Design the arm that carries a front motor of a small three-rotor aircraft; 200 are needed a year, for left and right. Measured inward from the motor's axis, the deck above it ends at 77 mm, and its M3 bolts stand on the centre line at 82 and 94 mm, with 2.5 mm dowels at 88 mm, 6.5 mm to each side. The aircraft's centre line crosses the arm's at 106.6 mm, at an angle of 47°; the other front arm lies mirrored beyond it, and the two may not touch. The motor, 28 mm across, has four M3 holes in a cross of 16 and 19 mm, set at 45° to the arm, and a shaft clip that needs an 8 mm opening. A landing foot under the motor has a peg of 2.7 mm at 11.5 mm inward. A landing pushes up with 48 N at 17.5 mm outward of the axis; thrust is 9.5 N. A battery strap slides across the underside at the root, so nothing may stand proud there.

The landing governs: at the deck's edge 48 N acts on a lever of 95 mm. In 3 mm plate 20 mm wide that gives 4,560 / 30 = 152 MPa, well inside 7075-T6, which yields above 450 MPa.

Nearer the motor the moment falls, so the arm narrows to 16 mm, and a slot of 30 x 5 mm saves 1.2 g. At the slot's inner end 13.7 mm of width is left, at 156 MPa, so both places work about equally hard.

The motor sits on a round pad of 33 mm. The root bolts are countersunk from below to leave the strap's path smooth. The dowel holes are reamed to 2.53 mm, and their play lets the motor stray by only about 0.2 mm. One flat part, routed from plate, serves both sides when turned round.

The model, in build123d:

```python
"""Arm."""

import math
from build123d import *

M3_CLEAR = 3.4
SUNK_HEAD, SINK_PLAY = 2.24, 0.08  # an ISO 10642 head in diameters, and the countersink's room round it
DOWEL_D = 2.5
DOWEL_SLIP = 2.53
LEAD_IN = 0.4  # chamfer on seats and bores
ARM_T = 3
PAD_R, PAD_RELIEF = 16.5, 8
ARM_NECK, ARM_WIDE = 8, 10  # half widths
ARM_WIDE_FROM = 62
ARM_L, ARM_POINT = 99, 6  # from the motor to the root, whose corners are cut off
ROOT_BOLTS, ROOT_DOWELS = [(5, 0), (17, 0)], [(11, -6.5), (11, 6.5)]  # from each arm's root
ARM_SLOT_AT, ARM_SLOT_L, ARM_SLOT_W = 37, 30, 5
MOTOR_HOLE = 3.2
PEG_AT, PEG_HOLE = 11.5, 3  # clocks the foot
TIE_AT = 68
MOTOR_CROSS = (16, 19)
MOTOR_HOLES = [(MOTOR_CROSS[k % 2] / 2 * math.cos(math.radians(45 + 90 * k)), MOTOR_CROSS[k % 2] / 2 * math.sin(math.radians(45 + 90 * k))) for k in range(4)]
FLIP = Rot(180, 0, 0)


def arm_outline():
    with BuildSketch() as outline:
        side = [(0, ARM_NECK), (-PAD_R - 6, ARM_NECK), (-ARM_WIDE_FROM, ARM_WIDE), (ARM_POINT - ARM_L, ARM_WIDE), (-ARM_L, ARM_WIDE - ARM_POINT)]
        Polygon(*side, *[(x, -y) for x, y in side[::-1]], align=None)
        Circle(PAD_R)
        fillet(outline.vertices().filter_by(lambda v: -PAD_R < v.X < -ARM_NECK), 6)
        fillet(outline.vertices().filter_by(lambda v: v.X < -TIE_AT), 2)
    return outline.sketch


def root_holes(root):
    """Two bolts, countersunk from below, and two dowels that come in from above"""
    with Locations(*[Pos(root + x, y) * FLIP for x, y in ROOT_BOLTS]):
        CounterSinkHole(M3_CLEAR / 2, (SUNK_HEAD * 3 + SINK_PLAY) / 2, counter_sink_angle=90)
    with Locations(*[(root + x, y, ARM_T) for x, y in ROOT_DOWELS]):
        CounterSinkHole(DOWEL_SLIP / 2, DOWEL_D / 2 + LEAD_IN, counter_sink_angle=90)


with BuildPart() as arm:
    with BuildSketch():
        add(arm_outline())
        Circle(PAD_RELIEF / 2, mode=Mode.SUBTRACT)
        with Locations(*MOTOR_HOLES):
            Circle(MOTOR_HOLE / 2, mode=Mode.SUBTRACT)
        with Locations((-PEG_AT, 0)):
            Circle(PEG_HOLE / 2, mode=Mode.SUBTRACT)
        with Locations((-ARM_SLOT_AT, 0)):
            SlotOverall(ARM_SLOT_L, ARM_SLOT_W, mode=Mode.SUBTRACT)
    extrude(amount=ARM_T)
    root_holes(-ARM_L)

result = arm.part
```
